Base plate of a 30 kg indoor robot with two driven wheels and a castor; 20 a year. Datum: middle of the underside; x sideways, y back, mm.
- Motor mounts below: M5 at (±132.5,113/147), 4 mm dowels at (±132.5,122/138). Wheels must stand parallel. Each carries 150 N, 27.5 outside its mount.
- Castor below: M5, 48 square round (0,−108).
- Posts above: M5 at (±80,−149), (±88,152). Skids below: M5 at (±40,149/161).
- M4: deck (±112,−70), (±68,150); skirt (±135,−100/20/161), (±20,−160); guard (±70,69); battery (±115,54); regulator (55,−18/46).
- Board 180 × 88 at (0,−90), on six M3 standoffs at x 0 and ±85, y −129 and −51.
- Sonars at (±44,−141), 18 wide, looking forward and down, with M3 screws 17 to either side; 16 mm floor sensors at (±106,−120), (±110,148), turned 35° outward from straight ahead and straight back, with M3 screws 15 before and behind, in line with their view.
- Cables at (0,−32), (66,−32), in grommets for 18 mm holes; 8 mm tube at (105,25).
- Screwdriver access to (±136,−80/85), (0,−155).
- Room: tyres from x = ±147; the skirt stands on the plate, its outside at x ±150, y ±175, its front corners cut by 60 × 45.

Nearly every neighbour bolts to one flat face or the other, so a flat laser-cut plate does the job without bends or welds.

**Thickness.** Each wheel bends the plate with 150 × 27.5 = 4.1 N m at its mount, and with 150 × 72 = 10.8 N m at the rear post, 72 inside the tyre's middle. Across a 52 mm strip, less its holes, 6 mm steel sees about 21 MPa at the mount and 39 MPa at the post. Thinner plate would be strong enough, but 6 mm gives the castor's M5 screws a real thread without nuts. The plate's 4 kg also lie low, where they steady the robot.

**Wheel alignment.** Screw clearance can't keep the wheels parallel. The front dowel of each mount enters a 4.03 mm hole; the rear one enters a slot of the same width, 5 mm long. The slot squares the mount and forgives scatter in the dowels' distance. Holes and slots are milled in one set-up.

**Edges and openings.** Flared notches in the front edge let the sonars look out. Open slots in the sides and a 10 mm hole in front pass the screwdriver. Sensors, guard, battery and regulator screw into tapped holes.

The part in FreeCAD (millimetres):

```python
"""Chassis."""

import math
import FreeCAD as App
import Part
from FreeCAD import Vector

WIDTH, REAR, FRONT = 300, 175, -175
CHAMFER_X, CHAMFER_Y = 60, 45
NOSE_R, TAIL_R = 25, 6
CLEAR = {2: 2.4, 3: 3.4, 4: 4.5, 5: 5.5}
STANDOFF_HOLE = 4.2
GROMMET_HOLE = 18
CHASSIS_T = 6
CHASSIS_INSET = 8
MOTOR_WAY, REGULATOR_WAY, DRIVER_WAY = (0, -32), (66, -32), 10
REGULATOR_AT = (55, 14)
REGULATOR_HOLES = 64
SONAR_X = 44
SONAR_Y = -141
SONAR_W = 18
SONAR_SCREW = 17
SONAR_EYE, SONAR_BACK, NOTCH_PLAY, NOTCH_MOUTH = (-5, -10), 6, 1, 32
CLIFF_FRONT = (106, -120)
CLIFF_TAIL = (110, 148)
CLIFF_TURN = 35
CLIFF_HOLE = 17
CLIFF_SCREW = 15
SKID_X = 40
SKID_SCREW_Y = (149, 161)
SKIRT_SCREWS = [(x, y) for y in (-100, 20, 161) for x in (-135, 135)] + [(-20, -160), (20, -160)]
AXLE_Y = 130
MOTOR_FACE_X = 124
MOUNT_T = 17
MOUNT_SCREW = 17
MOUNT_DOWEL = 8
DOWEL_FIT, DOWEL_SLOT_L = 4.03, 5  # in the chassis, a hole places each mount by its front dowel, and a slot squares it by the rear one
CASTOR_Y = -108
CASTOR_HOLES = 48
GUARD_Y = 56
GUARD_SCREW_X = 70
GUARD_SCREW_Y = 13
BATTERY_W = 200
BATTERY_Y = 54
STRAP_SCREW = 13
BATTERY_PLAY = 2
BATTERY_SPAN = BATTERY_W + 2 * BATTERY_PLAY
POSTS = [(-80, -149), (80, -149), (-88, 152), (88, 152)]
SPACERS = [(-112, -70), (112, -70), (-68, 150), (68, 150)]
SIDE_LUGS, LUG_SCREW = [(x, y) for y in (-80, 85) for x in (-136, 136)], (0, -155)  # a straight driver reaches them through chassis and deck
SPILL = (105, 25)
TUBE_D = 8
BOARD_MARGIN = 5
BOARD_SPAN = 120
DRIVE_BOARD, DRIVE_BOARD_Y = (180, 88), -90


def corners_of(width, depth, x=0, y=0):
    return [(x + i * width / 2, y + j * depth / 2) for j in (-1, 1) for i in (-1, 1)]


def board_holes(size, x=0, y=0):
    """At the corners, and half way along a long board."""
    holes = corners_of(size[0] - 2 * BOARD_MARGIN, size[1] - 2 * BOARD_MARGIN, x, y)
    return holes + [(x, row) for _, row in holes[::2] if size[0] > BOARD_SPAN]


CASTOR_SCREWS = corners_of(CASTOR_HOLES, CASTOR_HOLES, 0, CASTOR_Y)
MOUNT_X = MOTOR_FACE_X + MOUNT_T / 2
MOUNT_SCREWS = corners_of(2 * MOUNT_X, 2 * MOUNT_SCREW, 0, AXLE_Y)
MOUNT_DOWELS = corners_of(2 * MOUNT_X, 2 * MOUNT_DOWEL, 0, AXLE_Y)
DOWEL_HOLES, DOWEL_SLOTS = MOUNT_DOWELS[:2], MOUNT_DOWELS[2:]
GUARD_SCREWS = [(s * GUARD_SCREW_X, GUARD_Y + GUARD_SCREW_Y) for s in (-1, 1)]
BATTERY_SCREWS = [(s * (BATTERY_SPAN / 2 + STRAP_SCREW), BATTERY_Y) for s in (-1, 1)]
SKID_SCREWS = [(s * SKID_X, y) for s in (-1, 1) for y in SKID_SCREW_Y]
SONARS = [App.Placement(Vector(s * SONAR_X, SONAR_Y, 0), App.Rotation()) for s in (-1, 1)]
CLIFF_SENSORS = [App.Placement(Vector(s * x, y, 0), App.Rotation(Vector(0, 0, 1), s * turn)) for (x, y), turn in ((CLIFF_FRONT, CLIFF_TURN), (CLIFF_TAIL, 180 - CLIFF_TURN)) for s in (-1, 1)]
SENSOR_SCREWS = [tuple(place.multVec(Vector(s * x, s * y, 0)))[:2] for places, x, y in ((SONARS, SONAR_SCREW, 0), (CLIFF_SENSORS, 0, CLIFF_SCREW)) for place in places for s in (-1, 1)]
REGULATOR_SCREWS = [(REGULATOR_AT[0], REGULATOR_AT[1] + s * REGULATOR_HOLES / 2) for s in (-1, 1)]


def prism(points):
    """A polygon through the thickness of the chassis."""
    corners = [Vector(x, y, 0) for x, y in points]
    return Part.Face(Part.makePolygon(corners + corners[:1])).extrude(Vector(0, 0, CHASSIS_T))


def slot(centres, width):
    """A slot along x, centred on the origin, by the distance between its end centres."""
    c, r = centres / 2, width / 2
    edges = [
        Part.LineSegment(Vector(-c, -r, 0), Vector(c, -r, 0)).toShape(),
        Part.Arc(Vector(c, -r, 0), Vector(c + r, 0, 0), Vector(c, r, 0)).toShape(),
        Part.LineSegment(Vector(c, r, 0), Vector(-c, r, 0)).toShape(),
        Part.Arc(Vector(-c, r, 0), Vector(-c - r, 0, 0), Vector(-c, -r, 0)).toShape(),
    ]
    return Part.Face(Part.Wire(edges)).extrude(Vector(0, 0, CHASSIS_T))


def upright_edges(shape):
    return [e for e in shape.Edges if e.BoundBox.ZLength > CHASSIS_T / 2]


def outline(inset=0):
    """The body seen from above, so far inside its skin."""
    half = WIDTH / 2 - inset
    rear, front = REAR - inset, FRONT + inset
    # the chamfer's ends slide along the sides and the nose as it moves in
    side_y = FRONT + CHAMFER_Y + inset * math.tan(math.atan2(CHAMFER_X, CHAMFER_Y) / 2)
    nose_x = WIDTH / 2 - CHAMFER_X - inset * math.tan(math.atan2(CHAMFER_Y, CHAMFER_X) / 2)
    plan = prism([(-half, rear), (-half, side_y), (-nose_x, front), (nose_x, front), (half, side_y), (half, rear)])
    plan = plan.makeFillet(max(NOSE_R - inset, 3), [e for e in upright_edges(plan) if e.CenterOfMass.y < 0])
    return plan.makeFillet(max(TAIL_R - inset, 2), [e for e in upright_edges(plan) if e.CenterOfMass.y > 0])


side, back, mouth = SONAR_W / 2 + NOTCH_PLAY, SONAR_BACK + NOTCH_PLAY, FRONT + CHASSIS_INSET - SONAR_Y
chassis = outline(CHASSIS_INSET)

cuts = []
for x, y in SIDE_LUGS:
    cuts.append(slot(2 * DRIVER_WAY, DRIVER_WAY).translated(Vector(x + math.copysign(DRIVER_WAY, x), y, 0)))
notch = prism([(side, back), (-side, back), (-side, SONAR_EYE[0]), (-NOTCH_MOUTH / 2, mouth), (NOTCH_MOUTH / 2, mouth), (side, SONAR_EYE[0])])
for place in SONARS:
    cuts.append(notch.translated(place.Base))
for place in CLIFF_SENSORS:
    cuts.append(Part.makeCylinder(CLIFF_HOLE / 2, CHASSIS_T, place.Base))
dowel_slot = slot(DOWEL_SLOT_L - DOWEL_FIT, DOWEL_FIT).rotated(Vector(0, 0, 0), Vector(0, 0, 1), 90)
for x, y in DOWEL_SLOTS:
    cuts.append(dowel_slot.translated(Vector(x, y, 0)))

for places, d in ((POSTS + MOUNT_SCREWS + SKID_SCREWS, CLEAR[5]), (SPACERS + SKIRT_SCREWS, CLEAR[4]), (DOWEL_HOLES, DOWEL_FIT), (CASTOR_SCREWS, 5),
                  (GUARD_SCREWS + BATTERY_SCREWS + REGULATOR_SCREWS, 4), (SENSOR_SCREWS, 3), (board_holes(DRIVE_BOARD, 0, DRIVE_BOARD_Y), STANDOFF_HOLE),
                  ([MOTOR_WAY, REGULATOR_WAY], GROMMET_HOLE), ([LUG_SCREW], DRIVER_WAY), ([SPILL], TUBE_D + 1)):
    for x, y in places:
        cuts.append(Part.makeCylinder(d / 2, CHASSIS_T, Vector(x, y, 0)))

result = chassis.cut(cuts)
Part.show(result)
```
